Each finger of a training orthosis is lifted by a lever, and this part carries the lever's pivot and sets it to the finger's length.

Take the foot of the pivot as datum, x toward the wrist. The pivot pin is 2.98 mm in diameter, crosswise, 11 mm up, with heads that need 12 mm between them. The lever's hub with its bushes is 5.4 mm wide and 15 mm across. Wide open, the lever's heel lands on this part 9 mm below the pivot, between x = 6 and 9.5. Closed, the lever drops past the front, so nothing may stand below it there.

The part lies on a nylon pedestal 13 mm wide and is clamped by an M4 knob with a 9 mm seat. The knob must sit anywhere from x = 21 to 46, and its setting should be readable. The cord pulls with 25 N, a cramping finger with 40 N. Neighbouring knobs stand at least 22 mm apart. 600 a year.

A flat strip with a fork at one end does both jobs. It is milled from 6061-T6 bar, 58 mm long, 12 mm wide and 5 mm thick behind the fork, and anodised against sweat.

The fork is 5.6 mm wide, which leaves the hub 0.2 mm of play and two cheeks of 3.2 mm. They are round at the top, 5 mm about the pin, and blend down into the strip. The 3 mm pin bore is reamed through both.

The fork's floor is 2 mm above the sole, so it is the stop that the heel lands on. Ahead of x = 2.5 the floor is cut right through, and the closing lever passes.

The slot is 29 x 4.3 mm, which gives an M4 screw its 25 mm of travel. Notches every 5 mm along both edges, 0.2 mm deep, let a therapist note a setting and find it again. At 12 mm wide, neighbouring strips still have room to swivel.

The part in CadQuery (millimetres):

```python
"""Finger slider."""

from math import acos, cos, sin
import cadquery as cq

LEAD_IN = 0.3
SEAT_SPARE = 0.7
SLIDER_W = 12
SLIDER_T = 5
SLIDER_L = 53
PIVOT_Z, PIVOT_D, CHEEK_R, BLEND_X, BLEND_R = 11, 3, 5, 13, 6
FORK_W, FORK_END, FORK_FLOOR, FLOOR_FROM = 5.6, 15, 2, 2.5
SLOT_W, KNOB_M, KNOB_TRAVEL = 4.3, 4, (21, 46)
SLOT_X = (KNOB_TRAVEL[0] - KNOB_M / 2, KNOB_TRAVEL[1] + KNOB_M / 2)
TICKS, TICK_L, TICK_DEPTH = range(20, 46, 5), 2.5, 0.2


def seat_bore(diameter, shank):
    """A bore with a lead-in at its mouth."""
    return (
        cq.Workplane("XY", origin=(0, -SLIDER_W / 2, PIVOT_Z))
        .polyline([(0, 0), (diameter / 2 + LEAD_IN, 0), (diameter / 2, LEAD_IN), (diameter / 2, shank + SEAT_SPARE), (0, shank + SEAT_SPARE)])
        .close()
        .revolve(360, (0, 0), (0, 1))
    )


def slider_outline(length):
    return (
        cq.Workplane("XY")
        .box(length + CHEEK_R, SLIDER_W, 20, centered=(False, True, False))
        .translate((-CHEEK_R, 0, 0))
        .edges("|Z and <X").fillet(0.5)
        .edges("|Z and >X").fillet(SLIDER_W / 2 - 0.2)
    )


CHEEK_SLOPE = acos((CHEEK_R + BLEND_R) / BLEND_X)


def fork(end, floor):
    """The room between the cheeks, open to the front."""
    return cq.Workplane("XY", origin=(end - 15, 0, floor)).slot2D(30, FORK_W).extrude(20)


def slider_body(length, floor):
    """The strip with its fork and pivot hole."""
    way_x, way_z = cos(CHEEK_SLOPE), sin(CHEEK_SLOPE)
    crest = (way_x * CHEEK_R, PIVOT_Z + way_z * CHEEK_R)
    hollow = (BLEND_X - way_x * BLEND_R, SLIDER_T + BLEND_R - way_z * BLEND_R)
    return (
        cq.Workplane("XZ")
        .moveTo(BLEND_X, SLIDER_T)
        .lineTo(length, SLIDER_T)
        .lineTo(length, 0)
        .lineTo(-CHEEK_R, 0)
        .lineTo(-CHEEK_R, PIVOT_Z)
        .threePointArc((0, PIVOT_Z + CHEEK_R), crest)
        .lineTo(*hollow)
        .tangentArcPoint((BLEND_X, SLIDER_T), relative=False)
        .close()
        .extrude(SLIDER_W, both=True)
        .intersect(slider_outline(length))
        .cut(fork(FORK_END, floor))
        .cut(seat_bore(PIVOT_D, SLIDER_W))
    )


slider = slider_body(SLIDER_L, FORK_FLOOR)
slider = slider.cut(fork(FLOOR_FROM, 0))  # the lever's belly passes ahead of the floor
slider = slider.cut(
    cq.Workplane("XY", origin=(sum(SLOT_X) / 2, 0, 0))
    .slot2D(SLOT_X[1] - SLOT_X[0], SLOT_W)
    .extrude(SLIDER_T + 1)
)
for side in (-1, 1):
    slider = slider.cut(
        cq.Workplane("XZ", origin=(0, side * SLIDER_W / 2, 0))
        .pushPoints([(x, SLIDER_T) for x in TICKS])
        .polygon(4, 2 * TICK_DEPTH)
        .extrude(TICK_L, both=True)
    )

result = slider
```
